Technicians open this cover of an indoor vacuum gauge to trim its zero, and 1,000 are needed a year. It closes a box with a rim 152.4 mm square through a foam gasket 8 mm thick, 12 mm wide and 156 mm square outside, which the rim must squeeze by 2.7 mm. From the centre of the rim's plane, z up, a hinge leaf 155.5 mm long has its fixing face at y -80.6, from z -14.7 to 0.8, and turns by 162° about a pin at y -78.6, z -18.2; on the opposite side a clamp toe 32 mm wide presses down at z -7.2 and reaches in to y 83.7. The box holds 115 V mains parts, so the cover needs an earth lead: it goes to an M4 weld stud on the underside at x 14, y -56, whose 12 mm washer must lie on bare steel, and it is tied down at an M3 weld stud at x 30.6, y -29.1.

A shallow tray does all four jobs: its top holds the foam and the two studs, its back skirt takes the hinge leaf and its front skirt gives the clamp something to press on. It is laser cut from 1.5 mm DC01 sheet, folded and welded at the corners. The leaf and the studs are welded on before it is powder coated, with the leaf's pin bores, the studs' threads and a 14 mm circle round the earth stud masked.

The tray is 164.2 mm square outside, so its inner face lies at 80.6 mm, flat against the leaf. The 15.5 mm skirt ends 8.7 mm below the box rim. That covers the joint from the side and overlaps the leaf by 9.5 mm, enough for spot welds.

For the clamp, the front skirt turns outward at its lower end as a lip, so no bracket has to be added. The lip reaches 87.8 mm from the centre, 4.1 mm under the toe. It is 116 mm long, with a relief 1.5 mm wide at each end, so that it folds without tearing the skirt beside it. Its outer corners are rounded to 2 mm for the hands.

CAD program (FreeCAD, mm):

```python
"""Lid, drawn upside down: the origin is the centre of its top face, 6.8 above the rim's plane, z runs down and x is reversed."""

import math

import FreeCAD as App
import Part
from FreeCAD import Vector

T, BEND_R = 1.5, 1.5
OUT_R = BEND_R + T
WRAP, SEAM = 5, 0.2  # corner seams are drawn as folded, before they are welded and dressed
LID = 164.2
LID_H = 15.5
LIP_R = 2
LIP_L, LIP_Y, RELIEF_W, RELIEF_H = 116, 87.8, 1.5, 4  # reliefs beside the lip

X, Z = Vector(1, 0, 0), Vector(0, 0, 1)
XZ = App.Placement(Vector(), App.Rotation(X, 90))
YZ = App.Placement(Vector(), App.Rotation(Vector(1, 1, 1), 120))


def bent(*middle, t=T):
    """Section of the sheet, bent along its middle line in square corners."""
    points = [Vector(x, y, 0) for x, y in middle]
    edges, outline = [], []
    for path in (points, points[::-1]):  # up the left side, back down the other
        ways = [(b - a).normalize() for a, b in zip(path, path[1:])]
        outline.append(path[0] + Z.cross(ways[0]) * (t / 2))
        for corner, d0, d1 in zip(path[1:-1], ways, ways[1:]):
            r = t * (BEND_R / T + 0.5) - d0.cross(d1).z * t / 2
            tip = corner + Z.cross(d0 + d1) * (t / 2)
            start, end = tip - d0 * r, tip + d1 * r
            middle_of_arc = end - d0 * r + (d0 - d1) * (r / math.sqrt(2))
            edges.append(Part.LineSegment(outline[-1], start).toShape())
            edges.append(Part.Arc(start, middle_of_arc, end).toShape())
            outline += [start, end]
        last = path[-1] + Z.cross(ways[-1]) * (t / 2)
        edges.append(Part.LineSegment(outline[-1], last).toShape())
        # square end of the sheet
        across = path[-1] - Z.cross(ways[-1]) * (t / 2)
        edges.append(Part.LineSegment(last, across).toShape())
    return Part.Face(Part.Wire(edges))


def extrude_both(section, amount, plane):
    """Section placed on a plane and extruded by the amount each way."""
    solid = section.extrude(Z * (2 * amount)).translated(Z * -amount)
    return solid.transformed(plane.toMatrix())


def tray(size, height):
    """Square pan; the front and back walls wrap round the corners and butt against the side walls for welding."""
    flat, mid = size / 2 - OUT_R, size / 2 - T / 2
    seam, above = flat - WRAP, OUT_R + SEAM
    section = bent((-mid, height), (-mid, T / 2), (mid, T / 2), (mid, height))
    pan = extrude_both(section, flat, YZ).fuse(extrude_both(section, flat, XZ)).removeSplitter()
    for y in (seam - SEAM, -flat):
        pan = pan.cut(Part.makeBox(size, WRAP + SEAM, height, Vector(-size / 2, y, OUT_R)))
    wrap = bent((-mid, seam), (-mid, mid), (mid, mid), (mid, seam))
    wrap = wrap.extrude(Z * (height - above)).translated(Z * above)
    return pan.multiFuse([wrap, wrap.rotated(Vector(), Z, 180)]).removeSplitter()


skirt = LID / 2 - T / 2
lid = tray(LID, LID_H)
relief_l = LIP_L + 2 * RELIEF_W
lid = lid.cut(Part.makeBox(relief_l, T, RELIEF_H, Vector(-relief_l / 2, skirt - T / 2, LID_H - RELIEF_H)))

# lip for the clamp
lip = bent((skirt, LID_H - RELIEF_H), (skirt, LID_H - T / 2), (LIP_Y, LID_H - T / 2))
lid = lid.fuse(extrude_both(lip, LIP_L / 2, YZ)).removeSplitter()
lip_corners = [e for e in lid.Edges if e.BoundBox.YMin > LIP_Y - 0.01 and e.BoundBox.ZLength > T / 2]
lid = lid.makeFillet(LIP_R, lip_corners)

result = lid
Part.show(result)
```
